Four of these hold a carton gripper's main plate 40 mm below the block that bolts to the robot, so 1,200 are needed a year. They stand at (±46, ±46) mm from the flange's centre. An M8 screw comes up through the plate at each place and into a thread in the block. Everything here counts against the robot's payload. When the arm swings hard, the carton's pull tips the plate with about 100 N m, and the joint must not open.

The screw carries the pull, so the post only has to keep the distance and stand the clamping force. A plain tube does that: 40 mm long, with a 9 mm hole for the screw.

At 20 mm outside it has 250 mm² of end face. An M8 screw tightened to about 16 kN presses on it with 64 MPa, a quarter of what 6061-T6 yields at. The tipping moment, at worst 100 N m over the 130 mm between opposite corners, adds or relieves only about 0.8 kN, so the joint stays shut.

In aluminium a post weighs 27 g, where steel would be nearly 80. It is turned from bar. The four lengths must agree, since they set the plate parallel to the flange.

CAD program (build123d, mm):

```python
"""Gripper post."""

from functools import cache
from build123d import *

O = [(0, 0)]
CLEAR = {3: 3.4, 4: 4.5, 5: 5.5, 6: 6.6, 8: 9, 10: 11, 12: 13.5, 16: 17.5}
POST_D = 20
POST_L = 40


def turned(profile, at=O, plane=Plane.XY, mode=Mode.ADD, rounds=()):
    """Revolves a profile of (radius, level) about the plane's normal at each place. rounds: (corner, radius)."""
    with BuildPart(mode=Mode.PRIVATE) as feature:
        with BuildSketch(Plane.XZ) as sketch:
            with BuildLine():
                Polyline(*[p for k, p in enumerate(profile) if p != profile[k - 1]], close=True)
            make_face()
            for k, radius in rounds:
                fillet(sketch.vertices().sort_by_distance((*profile[k], 0))[0], radius)
        revolve(axis=Axis.Z)
    add([plane * Pos(x, y) * feature.part.solid() for x, y in at], mode=mode)


def disc(d, z0, z1, at=O, plane=Plane.XY, mode=Mode.ADD, bore=0):
    turned([(bore / 2, z0), (d / 2, z0), (d / 2, z1), (bore / 2, z1)], at, plane, mode)


@cache
def make_gripper_post():
    with BuildPart() as post:
        disc(POST_D, 0, POST_L, bore=CLEAR[8])
    return post.part


result = make_gripper_post()
```
